Three axes of a robot share one servo motor, and each motor needs a carrier that lets its belt be tightened. Datum: the motor's axis where its flange seats, with y toward the driven wheel. The motor weighs 18 kg and overhangs the carrier, upright on one axis and level on the others. It has a 130 mm pilot, 3.5 mm long, and four M8 threads, 18 mm deep, on a 165 mm circle at 45°. Its pulley, up to 84 mm across, is fitted first.

The machine offers four M10 threads at x ±92, y 115 and -92, on faces 15 mm behind the motor's flange. On one axis those faces are part of a flat casting, open only 58 mm to each side of the motor's axis. The motor must shift 1 mm either way along y. Peak torque is 18 N m, and the belt pulls about 470 N. 900 a year.

The flange and the mounting faces are 15 mm apart, so a flat 15 mm plate fills the gap exactly. I laser the outline from 6061, 222 by 245 mm with 10 mm corners, then mill the bore and the sinks.

The 130 mm pilot bore goes right through, so the plate passes over the fitted pulley. The four outer holes are 12 mm for M10 screws, which gives the 1 mm of shift each way.

On the flat casting, motor screws with proud heads would foul, as they sit 58 mm out, right at the edge of the opening. I sink them in 15 mm counterbores, 8.5 mm deep, from the back. That leaves 6.5 mm of plate under each head, and an M8 × 20 screw reaches 13.5 mm into the motor.

CAD program (FreeCAD, mm):

```python
"""Motor plate. The motor stands on z = 0."""

import math
import FreeCAD as App
import Part
from FreeCAD import Vector


def polar(r, angle):
    return r * math.cos(math.radians(angle)), r * math.sin(math.radians(angle))


def bolt_circle(d, count):
    return [polar(d / 2, 180 / count + 360 * k / count) for k in range(count)]


def pairs(*points):
    return [(side * x, y) for x, y in points for side in (1, -1)]


CLEARANCE = {3: 3.4, 4: 4.5, 5: 5.5, 6: 6.6, 8: 9, 10: 11, 12: 13.5, 16: 17.5, 20: 22}
MOTOR_PILOT = 130
MOTOR_HOLES = bolt_circle(165, 4)
PLATE_T, PLATE = 15, (-111, 111, -110, 135, 10)  # x0, x1, y0, y1, corner radius
PLATE_HOLES = pairs((92, 115), (92, -92))
Z = Vector(0, 0, 1)


def on(level, points):
    """Points of an outline, set at a level along z."""
    return [Vector(x, y, level) for x, y in points]


def holes(points, way, d, depth):
    return [Part.makeCylinder(d / 2, depth, p, way) for p in points]


def seat(point, way, d, depth, lead=0.8):
    """A bore for a spigot or a bearing, with its lead-in."""
    return holes([point], way, d, depth) + [Part.makeCone(d / 2 + lead, d / 2, lead, point, way)]


x0, x1, y0, y1, r = PLATE
plate = Part.makeBox(x1 - x0, y1 - y0, PLATE_T, Vector(x0, y0, -PLATE_T))
plate = plate.makeFillet(r, [e for e in plate.Edges if e.BoundBox.ZLength > PLATE_T / 2])

cuts = seat(Vector(0, 0, 0), -Z, MOTOR_PILOT, PLATE_T)
cuts += holes(on(0, PLATE_HOLES), -Z, 12, PLATE_T)  # wide, to set the belt's tension
cuts += holes(on(0, MOTOR_HOLES), -Z, CLEARANCE[8], PLATE_T)
cuts += holes(on(-PLATE_T, MOTOR_HOLES), Z, 15, 8.5)
for tool in cuts:
    plate = plate.cut(tool)

result = plate.removeSplitter()
Part.show(result)
```
